Rear half of a robot's forearm: it joins the roll reducer to the fork that carries the wrist. All lengths run forward from the reducer's output face.

- Reducer: 90 mm output hub standing 8 mm out of the elbow; twelve M4 on a 77 mm circle; hole for a 3 mm dowel on the same circle.
- Fork: joint face at 162 mm, with a 90 mm spigot 4 mm long; four M6 at ±29 mm across and ±42 mm up; 6 mm dowel 53 mm to one side.
- Cable tube on the axis: 24 mm pilot, 46 mm flange, three M4 on a 36 mm circle. It goes in from the fork's end.
- Origin pin: 6 mm, parallel to the axis and 71 mm from it, on the side away from the fork's dowel. It is pushed in from the front, through this part and into a blind hole in the elbow.

Worst loads at the reducer are 232 N m bending and 124 N m twist. Cables run through the inside. Dry hall; 400 a year.

It is a hollow box about 125 mm across and 168 mm long, sand-cast in A356 over a single core, with both ends milled. At 400 a year a pattern pays and a die doesn't.

The walls are 6 mm. Taken as a 118 mm tube, they see 232,000 / 56,000 = 4 MPa in bending, so casting sets them, not load.

The rear has a recess 6 mm deep for the 90 mm hub, which leaves 2 mm to the elbow. Twelve M4 at 4.8 kN hold 12 × 4.8 × 0.15 × 38.5 = 333 N m by friction, against 124; the dowel only sets the angle.

Those screws go in from the front. Their washers reach 43 mm from the axis, and the 90 mm bore for the fork's spigot lets them and a straight driver through. Their spot faces leave 10 mm of metal under the heads. A lug on one side, out to 78 mm, takes the origin pin.

CAD program (CadQuery, mm):

```python
"""Forearm extension. X runs forward along the roll axis (J4) and Z up; the reducer's output face lies at X = 280."""

import math
import cadquery as cq

STOCK = 2.5  # left on cast faces for machining
DRAFT = math.tan(math.radians(1.5))
LEAD_IN = 0.5
PITCH = {3: 0.5, 4: 0.7, 5: 0.8, 6: 1, 8: 1.25, 10: 1.5, 12: 1.75, 16: 1.5}  # coarse threads, but M16 fine
CLEAR = {3: 3.4, 4: 4.5, 5: 5.5, 6: 6.6, 8: 9, 10: 11, 12: 13.5}
AHEAD = 1
BACK = -1


def circle_of(pcd, count, first=None):
    first = 180 / count if first is None else first
    return [(pcd / 2 * math.cos(t), pcd / 2 * math.sin(t)) for t in (math.radians(first + 360 * k / count) for k in range(count))]


def corners(u, v):
    return [(a * u, b * v) for a, b in ((1, -1), (1, 1), (-1, 1), (-1, -1))]


HUB, BORE = 90, 25
OUT_PCD, OUT_COUNT, OUT_SCREW, OUT_DOWEL = 77, 12, 4, 3
DOWEL_LONG = {3: 10, 6: 16}
DOWEL_SUNK = {d: long / 2 + 0.5 for d, long in DOWEL_LONG.items()}  # in the piece that it is pressed into
J4_FACE = 280
J4_ORIGIN = 71
SPOT_FACE = 2
TUBE_SCREWS = circle_of(36, 3, 90)
TUBE_PILOT, TUBE_FLANGE = BORE - 1, 46
FOREARM_START = 274
FOREARM_SEAM = 442
FOREARM_WALL = 6
EXTENSION_ROWS = [(FOREARM_START - STOCK, -59, 64, 63, 3.4), (350, -57, 61, 62, 3.8), (FOREARM_SEAM + STOCK, -58, 59, 62, 4.2)]
SEAM_PILOT, SEAM_SCREWS, SEAM_DOWEL = 90, corners(29, 42), [(53, 0)]


def turned(points):
    """A body of revolution about the X axis, from (x, radius) corners."""
    return cq.Workplane("XY").polyline(points).close().revolve(360, (0, 0, 0), (1, 0, 0))


def section(x, low, high, half, n):
    """A link's outline across X: low to high in Z, `half` to each side in Y; n: 2 an ellipse, 6 nearly square."""
    z, deep, lean, edges = (low + high) / 2, (high - low) / 2, DRAFT * half, []
    turns = [k * math.pi / 400 for k in range(401)]
    rise = [math.sin(t) ** (2 / n) if 0 < k < 400 else 0 for k, t in enumerate(turns)]
    for wide in (half, -half):
        fine = [cq.Vector(x, wide * r, z + (deep - lean * r) * math.copysign(abs(math.cos(t)) ** (2 / n), math.cos(t))) for t, r in zip(turns, rise)]
        run = [0]
        for a, b in zip(fine, fine[1:]):
            run.append(run[-1] + (b - a).Length)
        points = [fine[0]]
        for k in range(1, 12):
            s = run[-1] * k / 12
            i = sum(r <= s for r in run) - 1
            points.append(fine[i] + (fine[i + 1] - fine[i]) * ((s - run[i]) / (run[i + 1] - run[i])))
        points.append(fine[-1])
        ways = [cq.Vector(0, way * wide, -lean).normalized() * (run[-1] / 12) for way in (1, -1)]
        edges.append(cq.Edge.makeSpline(points, tangents=ways, parameters=[float(k) for k in range(13)], scale=False))
    return cq.Wire.assembleEdges(edges)


def even(rows, count=16):
    """Rows at even steps, on curves through the given ones that never overshoot them."""
    steps = [math.hypot(b[0] - a[0], max(abs(v - u) for u, v in zip(a[1:4], b[1:4]))) for a, b in zip(rows, rows[1:])]
    rates = [[(v - u) / h for u, v in zip(a, b)] for a, b, h in zip(rows, rows[1:], steps)]
    slopes = [rates[0], *([2 * p * q / (p + q) if p * q > 0 else 0 for p, q in zip(a, b)] for a, b in zip(rates, rates[1:])), rates[-1]]
    out = []
    for i in range(count):
        s, k = i * sum(steps) / (count - 1), 0
        while k < len(steps) - 1 and s > steps[k]:
            s, k = s - steps[k], k + 1
        t, h = s / steps[k], steps[k]
        out.append([(1 + 2 * t) * (1 - t) ** 2 * a + t * (1 - t) ** 2 * h * p + t * t * (3 - 2 * t) * b + t * t * (t - 1) * h * q
                    for a, b, p, q in zip(rows[k], rows[k + 1], slopes[k], slopes[k + 1])])
    return out


def beam(rows, wall=0.0):
    """A smooth body along X through rows (x, low, high, half width, fullness); with a wall, the room inside it."""
    sections = [section(x, low + wall, high - wall, half - wall, n) for x, low, high, half, n in even(rows)]
    return cq.Workplane(obj=cq.Solid.makeLoft(sections))


def tap(d, deep):
    """The (depth, radius) corners of a tapped hole."""
    r = d / 2
    core, drilled = r - PITCH[d] / 2, deep + 3 * PITCH[d]
    return [(0, 0), (0, r), (deep, r), (deep, core), (drilled, core), (drilled + core * 0.364, 0)]


def ream(d, deep):
    """The (depth, radius) corners of a reamed hole."""
    r = d / 2
    return [(0, 0), (0, r), (deep, r), (deep, r - 0.1), (deep + 1, r - 0.1), (deep + 1 + (r - 0.1) * 0.364, 0)]


def sink(body, profile, x, way, spots):
    """Cuts holes of that profile at spots (y, z) into the face at x that looks `way`."""
    tool = turned([(x - way * depth, r) for depth, r in profile])
    for y, z in spots:
        body = body.cut(tool.translate((0, y, z)))
    return body


# lug for the J4 origin pin
lug_long = 22
spread = lug_long * DRAFT
lug = (
    cq.Workplane("XZ", origin=(FOREARM_START + 5.1, -J4_ORIGIN - 7 + lug_long, 0))
    .placeSketch(cq.Sketch().rect(13.8 + 2 * spread, 16 + 2 * spread).vertices().fillet(1.5 + spread))
    .extrude(lug_long, taper=1.5)
)

web_end = J4_FACE + 10 + SPOT_FACE
room = beam(EXTENSION_ROWS, FOREARM_WALL).intersect(
    turned([(web_end, 0), (web_end, 90), (FOREARM_SEAM - 34, 90), (FOREARM_SEAM - 16, SEAM_PILOT / 2 - STOCK), (FOREARM_SEAM - 16, 0)])
)

# the casting, faced at both ends
extension = (
    beam(EXTENSION_ROWS)
    .union(lug)
    .cut(room)
    .intersect(cq.Workplane("YZ", origin=(FOREARM_START, 0, 0)).circle(165 / 2).extrude(FOREARM_SEAM - FOREARM_START))
)

# seats of the reducer's hub and of the tube
hub, pilot = HUB / 2, TUBE_PILOT / 2
flange = TUBE_FLANGE / 2 + 1
extension = extension.cut(turned([
    (FOREARM_START, 0),
    (FOREARM_START, hub + LEAD_IN),
    (FOREARM_START + LEAD_IN, hub),
    (J4_FACE, hub),
    (J4_FACE, pilot + LEAD_IN),
    (J4_FACE + LEAD_IN, pilot),
    (J4_FACE + 10, pilot),
    (J4_FACE + 10, flange),
    (J4_FACE + 14, flange),
    (J4_FACE + 14, 0),
]))

# pilot bore at the seam
seam = SEAM_PILOT / 2
extension = extension.cut(turned([
    (FOREARM_SEAM, 0),
    (FOREARM_SEAM, seam + LEAD_IN),
    (FOREARM_SEAM - LEAD_IN, seam),
    (FOREARM_SEAM - 19, seam),
    (FOREARM_SEAM - 19, 0),
]))

# screws of the reducer and of the tube
extension = (
    extension.copyWorkplane(cq.Workplane("YZ", origin=(web_end, 0, 0)))
    .pushPoints(circle_of(OUT_PCD, OUT_COUNT))
    .cboreHole(CLEAR[OUT_SCREW], 12, SPOT_FACE)
)
extension = (
    extension.copyWorkplane(cq.Workplane("YZ", origin=(web_end, 0, 0)))
    .pushPoints(TUBE_SCREWS)
    .hole(4)
)

# dowels and tapped holes
extension = sink(extension, ream(OUT_DOWEL, DOWEL_SUNK[OUT_DOWEL]), J4_FACE, BACK, [(0, OUT_PCD / 2)])
extension = sink(extension, tap(6, 12), FOREARM_SEAM, AHEAD, SEAM_SCREWS)
extension = sink(extension, ream(6, 8), FOREARM_SEAM, AHEAD, SEAM_DOWEL)
extension = sink(extension, ream(6, 14), FOREARM_START, BACK, [(-J4_ORIGIN, 0)])

result = extension
```
